- Joins two folding propeller blades to a drone's motor.
- Datum: shaft axis at the motor's flat top.
- Motor: 4 mm shaft standing 2.5 mm out of that face; two M3 threads 12 mm apart.
- Blades: each swings on a steel sleeve, 4.85 mm outside and 6.5 mm long, 13 mm from the axis, on a line square to the motor's threads. A 10 mm washer lies under each blade.
- A strap lies across both sleeves. M3 screws pass through strap and sleeve and reach 3.5 mm beyond the sleeve's foot.
- The blades' roots sweep 1 mm above the plane of the sleeves' feet. Further out, from about 14 mm beyond the pivot, the trailing edges hang up to 3 mm below it. A blade folded back stops against the hub's far end.
- Loads: 6,800 rpm, where each 7 g blade pulls outward with about 270 N; 0.3 N m of drive torque.
- 600 a year.

At 6,800 rpm the blades must stay centred, so the shaft bore and both pivot threads are cut in one set-up. Milled 6061 is strong enough and light.

The ends are 4 mm thick, which takes the 3.5 mm of screw without touching the motor. Their 5.5 mm radius backs the blade washers. In the middle a channel 10 mm wide brings the thickness down to 2 mm. The two motor screws sit in it, and their 1.65 mm heads stay 0.35 mm below the plane of the sleeves' feet, clear of the blades. A blade that folds back passes over a head with more than 0.5 mm to spare, as its trailing edge hangs lower only further out.

Those screws sit on short wings 6 mm wide. Torque puts 25 N on each: 0.3 N m over 12 mm. Through the bore and screw holes about 20 mm² of metal is left. The strap takes about half of a blade's 270 N, and the other half makes about 7 MPa of tension there. Where the wings meet the body, the corners have 1.6 mm radii.

The model, in build123d:

```python
"""Hub."""

from build123d import *

HUB_SCREW_Y = 6
SHAFT_D = 4
BLADE_PIVOT, HUB_T, HUB_R, WING_T, WING_R, WING_L, HUB_CHANNEL = 13, 4, 5.5, 2, 3, 7.2, 10
HUB_PIVOTS, HUB_SCREWS = [(-BLADE_PIVOT, 0), (BLADE_PIVOT, 0)], [(0, -HUB_SCREW_Y), (0, HUB_SCREW_Y)]
LEAD_IN = 0.3
ADD = Mode.ADD
CUT = Mode.SUBTRACT


def block(xs, ys, zs, mode=ADD, r=0):
    """A block between bounds, with upright edges of radius r. One number stands for a centred size."""
    (x0, x1), (y0, y1), (z0, z1) = (sorted(s) if isinstance(s, tuple) else (-s / 2, s / 2) for s in (xs, ys, zs))
    with BuildSketch(Plane.XY.offset(z0)) as base:
        with Locations(((x0 + x1) / 2, (y0 + y1) / 2)):
            RectangleRounded(x1 - x0, y1 - y0, r) if r else Rectangle(x1 - x0, y1 - y0)
    extrude(Plane.XY.offset(z0) * base.sketch_local, z1 - z0, dir=(0, 0, 1), mode=mode)


def rounds(d, spots, span, mode=ADD, axis="Z"):
    """Cylinders along an axis over span, at spots on the two other axes."""
    low, high = sorted(span) if isinstance(span, tuple) else (-span / 2, span / 2)
    mid = (low + high) / 2
    places = {"X": lambda a, b: Location((mid, a, b), (0, 90, 0)), "Y": lambda a, b: Location((a, mid, b), (90, 0, 0)), "Z": lambda a, b: Pos(a, b, mid)}
    with Locations(*[places[axis](*spot) for spot in spots]):
        Cylinder(d / 2, high - low, mode=mode)


def holes(d, spots, span, axis="Z"):
    rounds(d, spots, span, CUT, axis)


def lead_in(d, spots, z, facing=1):
    """Chamfers the mouths of upright holes, in a face at z that looks up or down."""
    with Locations(*[Pos(x, y, z - facing * LEAD_IN / 2) * Rot(90 - 90 * facing, 0, 0) for x, y in spots]):
        Cone(d / 2, d / 2 + LEAD_IN, LEAD_IN, mode=CUT)


with BuildPart() as hub:
    with BuildSketch() as cross:
        SlotCenterToCenter(2 * BLADE_PIVOT, 2 * HUB_R)
        SlotCenterToCenter(2 * WING_L, 2 * WING_R, rotation=90)
        fillet([v for v in cross.vertices() if abs(abs(v.X) - WING_R) + abs(abs(v.Y) - HUB_R) < 0.01], 1.6)
    extrude(amount=HUB_T)
    block(HUB_CHANNEL, 30, (WING_T, HUB_T), CUT)
    holes(SHAFT_D, [(0, 0)], (0, HUB_T))
    lead_in(SHAFT_D, [(0, 0)], 0, -1)
    holes(3.2, HUB_SCREWS, (0, HUB_T))
    holes(3, HUB_PIVOTS, (0, HUB_T))

result = hub.part
```
